Carry a camera board out in front of its foot, under a robot's domed cover.
- Datum: top face of the foot, on the robot's axis; front −y.
- Foot: top 24 wide, from y −10 to 1.5, with an open cable channel 12.4 wide in its middle. Pegs at (±9, −1.6), 2 high, 3.4 narrowing to 2.6. Pilot holes of 1.8, 7 deep, at (±9, −6.7).
- Camera board: 32 square, 1.6 thick, upright, front face at y −37, centre at z −3.6; 2.2 mm holes on 28 x 28. Lens in front, cable socket low on the back. It must come out for service.
- Deck that the foot stands on: its top is 23 below the datum.
- Cover's inner skin: a sphere of radius 34.4 about (0, −22.8, −12.8), joined with one of radius 61.4 about (0, 0, −38.1).
- Load: the 11 g camera pulls forward with 5 N when the robot hits a wall.
- 400 a year.

The camera pulls forward in a crash, so the board sits behind two square hooks that overlap its side edges by 2.5 mm. The lens lies lower than the hooks, so each takes about 3.4 N at its lower edge. Only about the lowest 2.8 mm, as much as the hook is long, then bears it; at 1.8 thick that gives about 6 MPa even if the load sits at the hook's tip, well below the 40 MPa or so of printed PETG. The board slides up into 1.8 mm slots with a lead-in. Two tapping screws through its upper holes into blocks behind it keep it there, and lens and cable socket stay free. For service the fork comes off the foot first, since the deck leaves only 3.4 mm under the board and it must slide down by 12.4 mm.

PETG is printed flat, so the layers run along arms and hooks and the pull doesn't part them.

The root bridges the foot's channel and closes it over the cable. From there the arms spread to 37.2 mm over both. At 10 mm height their front corners clear the cover by about 0.8 mm.

Tapered sockets sit on the foot's pegs and set the position. Two counterbored screws only clamp; 4.4 mm of material under their heads leaves 5.1 mm of a 9.5 mm screw in the foot.

CAD program (CadQuery, mm):

```python
"""Camera fork. The camera board slides up behind two square hooks and is screwed to the blocks behind it. Origin on its underside, on the robot's axis."""

import cadquery as cq

SIDES = (1, -1)
PRINT_GAP, LEAD_IN = 0.3, 0.5
TAPPING_PILOT = 1.6  # for the 2 x 6 tapping screws
BOARD_T = 1.6
BOARD_GAP = 30
LOWER_TOP = 16.5
UPPER_Z = LOWER_TOP + BOARD_GAP
UPPER_TOP = UPPER_Z + BOARD_T
LENS_Z = 67.5
CAMERA_W, CAMERA_Y, CAMERA_HOLES = 32, -37, 28
CAMERA_BACK = CAMERA_Y + BOARD_T
WEDGE_FRONT = -10
WEDGE_CREST = 1.5
FORK_Z, FORK_H, FORK_ARM, FORK_KNEE = UPPER_TOP + 23, 10, 2.6, -20
FORK_HOOK, HOOK_T, HOOK_PLAY = 2.5, 1.8, 0.2
FORK_ROOT_W, FORK_ROOT_X, FORK_KNEE_T, BLOCK_W, BLOCK_L = 26, 7.5, 4, 5.2, 6
FORK_SCREW_X = 9
FORK_SCREW_Y = -6.7
FORK_SEAT = 4.4
PEG_Y, PEG_D, PEG_TIP, PEG_H = -1.6, 3.4, 2.6, 2

edge, out, block = CAMERA_W / 2 + PRINT_GAP, CAMERA_W / 2 + FORK_ARM, (CAMERA_HOLES - BLOCK_W) / 2
hook, hook_y, screw_z = CAMERA_W / 2 - FORK_HOOK, CAMERA_Y - HOOK_PLAY, LENS_Z + CAMERA_HOLES / 2 - FORK_Z

fork = (
    cq.Workplane("XY")
    .polyline([(0, WEDGE_CREST), (0, WEDGE_FRONT), (FORK_ROOT_X, WEDGE_FRONT), (out - FORK_KNEE_T, FORK_KNEE - 1), (block, CAMERA_BACK + BLOCK_L),
               (block, CAMERA_BACK), (edge, CAMERA_BACK), (edge, hook_y), (hook, hook_y), (hook, hook_y - HOOK_T), (out, hook_y - HOOK_T),
               (out, FORK_KNEE), (FORK_ROOT_W / 2, FORK_SCREW_Y), (FORK_ROOT_W / 2, WEDGE_CREST)])
    .close()
    .extrude(FORK_H)
    .mirror("YZ", union=True)
)
lead_in = (
    cq.Workplane("XY", origin=(0, (CAMERA_BACK + hook_y) / 2, 0))
    .rect(2 * (edge + LEAD_IN), CAMERA_BACK - hook_y + 2 * LEAD_IN)
    .extrude(LEAD_IN, taper=45)
)
fork = fork.cut(lead_in)

# Blocks for the screws in the board's upper holes, whose heads the hooks clear
blocks = (
    cq.Workplane("XY", origin=(0, CAMERA_BACK, FORK_H))
    .pushPoints([(s * CAMERA_HOLES / 2, 0) for s in SIDES])
    .box(BLOCK_W, BLOCK_L, screw_z + BLOCK_W / 2 - FORK_H, centered=(True, False, False))
)
screws = cq.Workplane("XZ", origin=(0, CAMERA_BACK, screw_z)).pushPoints([(s * CAMERA_HOLES / 2, 0) for s in SIDES])
pilots = screws.circle(TAPPING_PILOT / 2).extrude(-BLOCK_L)
heads = screws.circle(2.2).extrude(BLOCK_L)
fork = fork.union(blocks).cut(pilots).cut(heads)

peg = (
    cq.Workplane("XZ")
    .polyline([(0, 0), (PEG_D / 2, 0), (PEG_TIP / 2, PEG_H), (PEG_TIP / 2, PEG_H + 2 * PRINT_GAP), (0, PEG_H + 2 * PRINT_GAP)])
    .close()
    .revolve(360, (0, 0, 0), (0, 1, 0))
)
for s in SIDES:
    fork = fork.cut(peg.translate((s * FORK_SCREW_X, PEG_Y, 0)))

fork = (
    fork.copyWorkplane(cq.Workplane("XY", origin=(0, 0, FORK_H)))
    .pushPoints([(s * FORK_SCREW_X, FORK_SCREW_Y) for s in SIDES])
    .cboreHole(2 * 1.25, 2 * 2.4, FORK_H - FORK_SEAT)
)

result = fork
```
